A spreader parks on a U-shaped stand, bolted to a lug on each of the frame's two legs. Design that lug; one shape should serve both sides, 40,000 a year.

The leg is a 25 mm round steel tube, and the lug is welded to it. Measure from the leg's centreline, at right angles to it. The stand's end is a flat strip 3 mm thick and 34 mm wide, running from 12 to 61 mm, with M6 bolts at 23 and 51 mm. It lies on the lug's inner face, which must be level with the leg's inner side. Keep the lug within the strip's outline, give or take 5 mm.

Parked full, with someone leaning on the handle, each side of the stand feels 157 N across its length at the foot, 328 mm from the leg's centreline, in the lug's plane. Expect salt and wet.

The load bends the lug in its own plane, so a plain flat plate is the right shape. At the weld the moment is 157 N × 320 mm = 50 Nm. A plate 34 mm wide and 3 mm thick has a section modulus of 578 mm³ and sees 87 MPa, which S235 carries.

The inner face must lie level with the tube's inner side, so the plate meets the round flank off-centre. With 3 mm thickness its outer face touches the tube 8.1 mm from the centreline, and I start the lug there: it butts on the tube without notching.

It ends at 61 mm with the strip. The outer corners are rounded to 10 mm. Both holes are 6.2 mm, close on the M6 bolts.

A compound die pierces and blanks it in one stroke. The plate is symmetrical, so turning it over serves the other leg. It is powder coated with the frame.

The part in OpenSCAD (millimetres):

```openscad
// Stand lug.

$fn = 96;

PIVOT_HOLE = 6.2;
TUBE = 25;
STAND_TIP = 12;
STAND_FLAT = 49;
STAND_BOLTS = [23, 51];
STAND_LUG_W = 34;
STAND_LUG_T = 3;

root = sqrt(STAND_LUG_T * (TUBE - STAND_LUG_T));
tip = STAND_TIP + STAND_FLAT;
root_r = 1.5;
tip_r = 10;

eps = 0.01;

module bolt_holes() {
    for (x = STAND_BOLTS)
        translate([x, 0, -eps])
            cylinder(d = PIVOT_HOLE, h = STAND_LUG_T + 2 * eps);
}

module lug() {
    difference() {
        linear_extrude(STAND_LUG_T)
            hull()
                for (side = [-1, 1]) {
                    translate([root + root_r, side * (STAND_LUG_W / 2 - root_r)])
                        circle(root_r);
                    translate([tip - tip_r, side * (STAND_LUG_W / 2 - tip_r)])
                        circle(tip_r);
                }
        bolt_holes();
    }
}

lug();
```
